This fitting joins a drone's leg to its landing skid. Both are aluminium tubes, 18 mm outside, and their axes cross at right angles; that crossing is the datum. The leg leans 19° from the vertical about the skid's axis, and its square-cut end stops 12 mm from the datum. The skid runs through and has a 3.4 mm cross hole at the datum, square to the leg.

In the worst landing 400 N comes up from the ground at each leg: about 378 N along it and 130 N across. The leg must be replaceable with hand tools, while the skid stays fixed in this part.

The ground is 16 mm below the skid's axis. On one side a foam sleeve begins 33 mm along the skid. Mud, fertiliser and wet grass are normal. We need 6,000 a year.

At 6,000 a year in mud and fertiliser, a moulding in PA6-GF30 suits: it doesn't corrode, and one shot forms both sockets. The mould parts through both axes, and slides core the bores.

The skid passes through a sleeve 34 mm long and 24 mm outside, which leaves 3 mm of wall and stays 4 mm off the ground. An M3 bolt through the skid's cross hole stops it from sliding or turning.

The leg's bore ends on the outside of that sleeve, 12 mm from the datum. The leg therefore stands on solid plastic, and the 378 N doesn't depend on clamping friction. The socket holds the leg over 32 mm against the side load.

Its upper 18 mm is slit 1.2 mm wide. Two M3 screws through ears, 16 mm either side of the leg's axis, close it. Loosening them frees the leg while the skid stays bolted. The leg's bore is 18.1 mm, like the skid's: its lower 14 mm isn't slit, and at 18.0 mm, no wider than the tube, a tube or moulding slightly off size would jam there. The ears end 20.5 mm out, clear of the foam. A small chamfer leads the tube in.

The leg's socket is a cup that opens upward. Without a drain, water and fertiliser that enter by the slit would stand round the last 14 mm of the leg and corrode it. The socket therefore has a 3 mm hole through its wall on each side, parallel to the skid's bolt and 9.5 mm up the leg's axis from the datum, just under the leg's end. The hole on the side to which the leg leans is the lower and empties the cup; with one on each side, the part fits either way round. The mould's halves core both.

The model, in CadQuery:

```python
"""Skid tee."""

import cadquery as cq

DRAFT = 0.6
CLEAR_3 = 3.4
GEAR_D = 18
TEE_D = 24
SLIT = 1.2
EAR_HALF = 4
TEE_HALF, TEE_H, TEE_EAR = 17, 44, (16, 38)
DRAIN_D, DRAIN_Z = 3, 9.5  # drains of the leg's socket, just under the leg's end

TEE_BOSS = TEE_D / 2 + 0.5

y, z = TEE_EAR
bore = (GEAR_D + 0.1) / 2
sleeve = cq.Workplane("XZ").circle(TEE_D / 2).extrude(TEE_HALF, both=True)
leg = cq.Workplane("XY").circle(TEE_D / 2 - 0.2).extrude(TEE_H)
ears = cq.Workplane("YZ").center(0, z).rect(2 * y + 9, 10).extrude(EAR_HALF, both=True, taper=DRAFT)
boss = cq.Workplane("YZ").circle(4).extrude(TEE_BOSS, both=True)

# the leg's socket, flared at its mouth
socket = (
    cq.Workplane("XZ")
    .polyline([(0, 0), (bore, 0), (bore, TEE_H - 0.6), (bore + 0.6, TEE_H), (0, TEE_H)])
    .close()
    .revolve(360, (0, 0), (0, 1))
)
drains = cq.Workplane("YZ").center(0, DRAIN_Z).circle(DRAIN_D / 2).extrude(TEE_BOSS, both=True)

tee = (
    sleeve.union(leg)
    .union(ears)
    .union(boss)
    .cut(cq.Workplane("XZ").circle(bore).extrude(TEE_HALF, both=True))
    .cut(socket.union(drains).cut(sleeve))
    .cut(cq.Workplane("XY", origin=(0, 0, z - 12)).rect(SLIT, 60).extrude(TEE_H - z + 12))
    .cut(
        cq.Workplane("YZ")
        .pushPoints([(0, 0), (y, z), (-y, z)])
        .circle(CLEAR_3 / 2)
        .extrude(TEE_BOSS, both=True)
    )
)

result = tee
```
